- One sheet of the toothed core inside a small servo motor's stator; 88 of them make a stack 44 long.
- A rotor of 23.3 diameter turns inside it at up to 9,000 rpm with three pole pairs, so the field alternates at 450 Hz.
- Nine wound bobbins slide on from outside, 40° apart. Their windows are 4.6 wide at the narrowest.
- Each tooth then enters a notch of the surrounding yoke, 4.5 wide, with its floor 21.7 from the axis. The yoke can be heated for fitting, and no gap may remain there.
- Each tooth carries 0.27 mWb over the stack's length.
- Torque should be even.
- 1.76 million sheets a year.

At 1.76 million a year the sheet is stamped, from 0.5 mm M400-50A strip with bonding varnish, so that baking turns the stack into one core without rivets or welds.

The teeth are 4.4 mm wide and straight, because bobbins have to pass over them from outside. At that width they run at 0.27 mWb / (4.4 x 44 mm²) = 1.4 T. Their tips reach 21.71 mm from the axis, 0.02 mm tight on the diameter, so they close on the heated yoke as it cools.

The bore is 24 mm, which leaves the rotor 0.35 mm all round. A web only 0.5 mm thick joins the teeth across each slot's floor. It holds the star together and gives the rotor an unbroken bore. It also leaks some flux, but it saturates early, at about 0.04 mWb. Roots are rounded with 1 mm, tips with 0.3 mm.

The model, in OpenSCAD:

```openscad
// Star lamination.

$fn = 180;

STATOR_BORE = 24;
SHEET = 0.5;
STAR_FIT = 0.02;
TEETH = 9;
FIRST_TOOTH = -50;
TOOTH_W = 4.4;
TOOTH_PITCH = 360 / TEETH;
TOOTH_TIP = 21.7;  // from the axis, along a tooth
PUNCH_R = 0.3;
BRIDGE = 0.5;  // a thin web across the whole floor of each slot joins the teeth and saturates evenly
ROOT_R = 1;

SLOT_FLOOR = STATOR_BORE / 2 + BRIDGE;
TOOTH_ANGLES = [for (k = [0 : TEETH - 1]) FIRST_TOOTH + k * TOOTH_PITCH];  // U, V, W in turn

module star_outline() {
    // the slot floors are the flats of a polygon with a corner inside each tooth
    rotate(FIRST_TOOTH)
        circle(r = SLOT_FLOOR / cos(TOOTH_PITCH / 2), $fn = TEETH);
    for (tooth = TOOTH_ANGLES)
        rotate(tooth)
            translate([0, -TOOTH_W / 2])
                square([TOOTH_TIP + STAR_FIT / 2, TOOTH_W]);
}

module star() {
    linear_extrude(height = SHEET)
        difference() {
            // round the tips, then the roots
            offset(r = PUNCH_R) offset(delta = -PUNCH_R)
                offset(r = -ROOT_R) offset(delta = ROOT_R)
                    star_outline();
            circle(d = STATOR_BORE);
        }
}

star();
```
